This is the shell of one fibre plug, for dry indoor use, flame class V-0; 800,000 are needed a year. Its front follows IEC 61754-20: from the nose, 12.1 mm of a 4.47 mm square frame enters the port, and the latch catches at 8.6 mm and holds 33 N under the port's roof. Inside, a ferrule holder with a 60° cone (1.8 mm across at 3.15 mm) and a 2.5 mm hexagon slides back 1 mm against a 2.85 mm spring that ends at 13.15 mm. There a tail body follows: 3.05 mm square, then from 14.85 mm a tongue 3.2 wide and 4.47 high. Its side keys, 2.2 high, lie at 17 to 18.2 mm, reach 2.1 mm from the axis and pull with 50 N. A clip with a 4.52 mm pocket slides on from behind to 14.5 mm and must stay; its side walls end at 18.35 mm, and its trigger, whose underside slopes from 7.3 mm above the axis at 13.57 mm down to 6.48 mm at 15 mm, presses the latch down 2.7 mm.

Latch and shell are one V-0 polyamide 6 moulding, which fills walls of about 0.6 mm and bends without breaking. The 0.8 mm blade is free from 2.4 mm behind the nose, and the slot under it ends in an ellipse to ease the notch. A thinner blade would press more softly but fold sooner under 33 N. The lever's heel lands on the frame after 2.67 mm, so the trigger can't overbend it.

Inside, a cone seat centres the holder. The hexagon pocket is 2.65 mm across flats and opens to 2.92 mm at its mouth; the holder's corners measure 2.89 mm, so it enters at any angle and is turned into line.

The rear is slotted into two arms that spread over the keys, which then sit in windows. Lugs stop the clip at 14.5 mm, and ramped pips, 0.5 mm high with square fronts at 18.5 mm, catch its walls. A core pin draws from each end; the halves form latch and windows.

CAD program (CadQuery, mm):

```python
"""Housing."""

from math import cos, radians, tan
import cadquery as cq

FRAME, FRAME_R, FRAME_LENGTH = 4.47, 0.4, 12.1
NOSE_BORE, NOSE_DEPTH = 3.1, 3.4
CATCH_Y = 8.6
TIP_TO_CATCH = 10.4
ROOT_WIDTH, EAR_WIDTH, LEVER_WIDTH = 3.3, 4.3, 2.3
ROOT_HEIGHT, EAR_TOP, LATCH_ANGLE = 5.65, 5.05, 14
FERRULE_FREE = 4.95
DRAFT, FIT, PLAY, CHAMFER, EDGE_R = 0.5, 0.15, 0.05, 0.2, 0.3  # FIT: the room in moulded fits and behind snaps
ROOT_Y, BEND_Y, BEND_R, RAMP_Y, RAMP_R = 1.2, 4, 6, 6.6, 1.5
EAR_Y, EAR_R, EAR_THICK, EAR_WIDE_Y = 8, 0.8, 0.7, 7.6
HOOK_Y, LEVER_TOP, HEEL_Y, HEEL_Z = 13.1, 6.4, 13.9, 4.9
FLEX_Y, FLEX_RUN, BLADE = 3.1, 0.7, 0.8  # the slot under the blade runs on into the root
BEAK_Y, BEAK_Z, HOOK_GAP = 15, 6.1, 0.15  # the hook's beak lies under the trigger
LUG_OUT, LUG_HEIGHT = 0.65, 1.4
PIP_Y, PIP_WIDTH, PIP_Z, PIP_OUT = 18.5, 1.4, -1, 0.5
HOUSING_LENGTH, ARM_Y, SOCKET, THROAT_D, FUNNEL, FUNNEL_ANGLE = 19.5, 14.7, 3.2, 2.2, 0.5, 15
BARREL_FACE_D, CONE_ANGLE, HEX_AF, FLANGE_LENGTH = 1.8, 30, 2.5, 3
SPRING_FITTED = 7
KEY_Y = 17
KEY_LENGTH = 1.2
KEY_WIDTH = 2.2
CLIP_Y = 14.5
CLIP_HEIGHT = 6
TRIGGER_ANGLE = 30
CURL_Y = 19.9
CURL_R = 0.3
TOP = FRAME / 2
AXIS_Z = CLIP_HEIGHT / 2
ROOT_TOP = ROOT_HEIGHT - TOP
TIP_Y = CATCH_Y - TIP_TO_CATCH
BARREL_Y = TIP_Y + FERRULE_FREE
SPRING_Y = BARREL_Y + FLANGE_LENGTH
HEX_END = SPRING_Y - PLAY
BODY_Y = SPRING_Y + SPRING_FITTED
CURL_Z = AXIS_Z + CURL_R


def rise(run, angle):
    return run * tan(radians(angle))


def across(y):
    """The plane across the plug at y; its normal points to the rear."""
    return cq.Plane(origin=(0, y, 0), xDir=(1, 0, 0), normal=(0, 1, 0))


def under_trigger(y):
    """The height of the trigger's underside over the plugs' axes."""
    return CURL_Z + CURL_R / cos(radians(TRIGGER_ANGLE)) + rise(CURL_Y - y, TRIGGER_ANGLE)


def blend(points, radii):
    """A polygon with rounded corners, each with its radius."""
    sketch = cq.Sketch().polygon([*points, points[0]])
    for corner, radius in radii.items():
        nearest = cq.selectors.NearestToPointSelector((*corner, 0))
        sketch = sketch.reset().vertices(nearest).fillet(radius)
    return sketch.reset()


def both_sides(points):
    """The points of a right half, followed by their mirror images."""
    return points + [(-x, y) for x, y in reversed(points)]


def rounded_square(size, radius):
    return cq.Sketch().rect(size, size).vertices().fillet(radius).reset()


def nose_room():
    """The bore that takes the port's sleeve holder."""
    return (
        cq.Workplane("XY")
        .polyline([(0, 0), (NOSE_BORE / 2, 0), (NOSE_BORE / 2 - rise(NOSE_DEPTH, DRAFT), NOSE_DEPTH), (0, NOSE_DEPTH)])
        .close()
        .revolve(360, (0, 0, 0), (0, 1, 0))
    )


def housing_room():
    """Cone seat, hexagon pocket with its funnel, square chamber for spring and rear body, and the slot that leaves two spring arms."""
    chamber = SOCKET - 2 * rise(BODY_Y - HEX_END, DRAFT)
    mouth_r = (SOCKET - FIT) / 2
    cone_y = BARREL_Y + (THROAT_D - BARREL_FACE_D) / 2 / tan(radians(CONE_ANGLE))
    hex_d = (HEX_AF + FIT) / cos(radians(30))
    funnel_d = (HEX_AF + FIT + 2 * rise(FUNNEL, FUNNEL_ANGLE)) / cos(radians(30))
    pocket = cq.Workplane(across(NOSE_DEPTH)).polygon(6, hex_d).extrude(HEX_END - NOSE_DEPTH)
    # The funnel turns the barrel's flange into line
    funnel = (
        cq.Workplane(across(HEX_END - FUNNEL))
        .polygon(6, hex_d)
        .workplane(offset=FUNNEL)
        .polygon(6, funnel_d)
        .loft(ruled=True)
    )
    seat = (
        cq.Workplane("XY")
        .polyline([
            (0, NOSE_DEPTH), (THROAT_D / 2, NOSE_DEPTH), (THROAT_D / 2, cone_y),
            (mouth_r, cone_y + (mouth_r - THROAT_D / 2) / tan(radians(CONE_ANGLE))), (mouth_r, HEX_END), (0, HEX_END),
        ])
        .close()
        .revolve(360, (0, 0, 0), (0, 1, 0))
    )
    length = ARM_Y - HEX_END
    growth = rise(length, DRAFT)
    spring_room = (
        cq.Workplane(across(HEX_END))
        .placeSketch(
            rounded_square(chamber, EDGE_R),
            rounded_square(chamber + 2 * growth, EDGE_R + growth).moved(cq.Location((0, 0, length))),
        )
        .loft(ruled=True)
    )
    slot = SOCKET + 2 * rise(ARM_Y - BODY_Y, DRAFT)
    slot_growth = 2 * rise(HOUSING_LENGTH - ARM_Y, DRAFT)
    arm_slot = (
        cq.Workplane(across(ARM_Y))
        .rect(slot, FRAME)
        .workplane(offset=HOUSING_LENGTH - ARM_Y)
        .rect(slot + slot_growth, FRAME + slot_growth)
        .loft(ruled=True)
    )
    return pocket.union(funnel).intersect(seat).union(spring_room).union(arm_slot)


slot_top = ROOT_TOP - BLADE
root, bend, under_bend = (ROOT_Y, ROOT_TOP), (BEND_Y, ROOT_TOP), (BEND_Y, slot_top)
ramp, ear, catch = (RAMP_Y, ROOT_TOP + rise(RAMP_Y - BEND_Y, LATCH_ANGLE)), (EAR_Y, EAR_TOP), (CATCH_Y, EAR_TOP)
under_catch, heel = (CATCH_Y, slot_top + rise(CATCH_Y - BEND_Y, LATCH_ANGLE)), (HEEL_Y, HEEL_Z)
hook, beak = ((y, under_trigger(y) - HOOK_GAP) for y in (HOOK_Y, BEAK_Y))

# Frame of the LC plug, IEC 61754-20
frame = (
    cq.Workplane(across(0))
    .rect(FRAME, FRAME)
    .extrude(HOUSING_LENGTH)
    .edges("|Y")
    .fillet(FRAME_R)
    .faces("<Y")
    .edges()
    .chamfer(CHAMFER)
)

# The clip sits between the lugs and the ramped pips
lugs = cq.Workplane("XY", origin=(0, FRAME_LENGTH, -TOP)).box(
    FRAME + 2 * LUG_OUT, CLIP_Y - FRAME_LENGTH, LUG_HEIGHT, centered=(True, False, False)
)
pips = (
    cq.Workplane("XY", origin=(0, 0, PIP_Z))
    .polyline(both_sides([(TOP + PIP_OUT, PIP_Y), (TOP + PIP_OUT, PIP_Y + CHAMFER), (TOP, HOUSING_LENGTH)]))
    .close()
    .extrude(PIP_WIDTH / 2, both=True)
)

# Latch: root and springy blade; the slot ends in an ellipse, which eases the notch
blade_profile = (
    blend(
        [(ROOT_Y, TOP), (FLEX_Y, TOP), (FLEX_Y, slot_top), under_bend, under_catch, catch, ear, ramp, bend, root],
        {root: FRAME_R, bend: BEND_R, under_bend: BEND_R, ramp: RAMP_R, ear: EAR_R},
    )
    .push([(FLEX_Y, (TOP + slot_top) / 2)])
    .ellipse(FLEX_RUN, (slot_top - TOP) / 2, mode="s")
    .reset()
)
blade = cq.Workplane("YZ").placeSketch(blade_profile).extrude(ROOT_WIDTH / 2, both=True)

# Ears: they rise and widen from the ramp to the square catch
ears_plan = (
    cq.Workplane("XY")
    .polyline(both_sides([
        (ROOT_WIDTH / 2 - CHAMFER, RAMP_Y), (EAR_WIDTH / 2, EAR_WIDE_Y), (EAR_WIDTH / 2, CATCH_Y),
    ]))
    .close()
    .extrude(EAR_TOP)
)
ears = (
    cq.Workplane("YZ")
    .placeSketch(blend([ramp, (CATCH_Y, EAR_TOP - EAR_THICK), catch, ear], {ear: EAR_R}))
    .extrude(EAR_WIDTH / 2, both=True)
    .intersect(ears_plan)
)

# Stiff lever: the trigger presses its hook until its heel lands on the frame; the beak keeps the trigger from dropping behind the hook
lever_profile = blend(
    [under_catch, heel, (HEEL_Y, BEAK_Z - CHAMFER), (BEAK_Y, BEAK_Z), beak, hook, (HOOK_Y, LEVER_TOP), catch],
    {heel: EDGE_R, hook: EDGE_R},
)
lever = cq.Workplane("YZ").placeSketch(lever_profile).extrude(LEVER_WIDTH / 2, both=True)

# Windows for the rear body's keys
windows = cq.Workplane("XY", origin=(0, KEY_Y - FIT, 0)).box(
    FRAME, KEY_LENGTH + FIT, KEY_WIDTH + FIT, centered=(True, False, True)
)

result = (
    frame.union(lugs)
    .union(pips)
    .union(blade)
    .union(ears)
    .union(lever)
    .cut(nose_room())
    .cut(housing_room())
    .cut(windows)
)
```
